- Thumb button that draws a steel stop pawl out of its notch on a brace's hinge dial, and passes a spring's force to it.
- Datum: dial axis and dial face; x radially outward.
- Carrier: a channel 8.5 mm wide from x = 14.7 outward, with its ceiling 4.4 above the dial. From x = 32.5 outward it is open above and 11.5 wide; the guards beside it are 5.7 high.
- Spring: 3.5 mm across and 11 long as fitted. It pushes inward from a fixed seat 3.5 wide and 1.5 thick, whose inner face is at x = 27.5.
- Pawl: 2 mm thick, from x = 30.5 to 35.5, entering from below to 3.4 above the dial.
- Motion: 4.5 mm outward; spring force 2.6 N seated, 6 N drawn. Stop loads bypass the button.
- 100 a year; sweat and wiping.

With only 6 N to carry, the difficulty is room: spring, pawl and thumb tab share a channel 4.4 mm high. The spring therefore lies inside the button, in a window 13 × 4 mm between two rails 2 mm wide. The window's inner wall takes the spring's push, and its length lets the fixed seat stay put while the button travels 4.5 mm.

Such a window, a blind slot from below and a raised tab suit PA12 powder printing, which needs no mould for 100 a year. The slot is 2.1 mm wide, so that the pawl can be glued in with 0.1 mm of play.

The body is 8 mm wide and 4 high. It starts at x = 15.2, 0.5 clear of the channel's end, so that the pawl seats on its notch and not the button on its carrier. The tab is 11 mm across and stands 0.8 above the guards; a 1 mm dish gives the thumb a hold.

The model, in build123d:

```python
"""Stop button."""

import math
from build123d import *

STOP_PIN_T = 2
STOP_SPINE = (30.5, 35.5)
STOP_SEAT = 3.2
CARRIER_H = 5.7
BUTTON_W = 8
BUTTON_H = 4
BUTTON_FROM, BUTTON_FREE = 15.2, 0.5  # it stays clear of its carrier, so that the spring seats the pin on the notch's floor
THUMB_AT, THUMB, THUMB_PROUD = 36, (11, 6), 0.8
THUMB_DISH, THUMB_DISH_DEEP = (7.5, 3), 1
STOP_SPRING_D = 3.5
STOP_SPRING_L = 11
STOP_SPRING_X, STOP_LUG_T = 16.5, 1.5
GAP = 0.25  # running play of printed pieces
NYLON_PLAY = 0.1  # of a pin that is glued into nylon


def rounded(corners):
    """A polygon whose corners (x, y, radius) are rounded; the radius may be left off."""
    ends = []
    for before, corner, after in zip(corners[-1:] + corners[:-1], corners, corners[1:] + corners[:1]):
        at, radius = Vector(corner[:2]), corner[2] if len(corner) > 2 else 0
        a, b = (Vector(before[:2]) - at).normalized(), (Vector(after[:2]) - at).normalized()
        half = math.acos(max(-1, min(1, a.dot(b)))) / 2
        ends.append((at + a * (radius / math.tan(half)), at + (a + b).normalized() * (radius / math.sin(half) - radius),
                     at + b * (radius / math.tan(half))) if radius else (at,))
    with BuildSketch() as sketch:
        with BuildLine():
            for this, following in zip(ends, ends[1:] + ends[:1]):
                if len(this) == 3:
                    ThreePointArc(*this)
                Line(this[-1], following[0])
        make_face()
    return sketch.sketch


def oblong(x0, x1, y0, y1, radius=0):
    return rounded([(x0, y0, radius), (x1, y0, radius), (x1, y1, radius), (x0, y1, radius)])


def level(z):
    return Plane.XY.offset(z)


STOP_Z = 0.2  # the button runs with this play on the dial

window, top, slot = STOP_SPRING_D / 2 + GAP, CARRIER_H + THUMB_PROUD, (STOP_PIN_T + NYLON_PLAY) / 2
with BuildPart() as button:
    with BuildSketch(level(STOP_Z)):
        add(oblong(BUTTON_FROM, THUMB_AT, -BUTTON_W / 2, BUTTON_W / 2, 0.5))
        add(oblong(STOP_SPRING_X, STOP_SPRING_X + STOP_SPRING_L + STOP_LUG_T + BUTTON_FREE, -window, window), mode=Mode.SUBTRACT)
    extrude(amount=BUTTON_H)
    with BuildSketch(level(STOP_Z)):
        with Locations((THUMB_AT, 0)):
            SlotOverall(*THUMB, rotation=90)
    extrude(amount=top - STOP_Z)
    fillet(button.edges().group_by(Axis.Z)[-1], 0.6)
    with BuildSketch(level(top)):
        with Locations((THUMB_AT, 0)):
            SlotOverall(*THUMB_DISH, rotation=90)
    extrude(amount=-THUMB_DISH_DEEP, taper=30, mode=Mode.SUBTRACT)
    with BuildSketch(level(STOP_Z)):
        add(oblong(STOP_SPINE[0] - NYLON_PLAY / 2, STOP_SPINE[1] + NYLON_PLAY / 2, -slot, slot))
    extrude(amount=STOP_SEAT, mode=Mode.SUBTRACT)  # the pin's seat

result = button.part
```
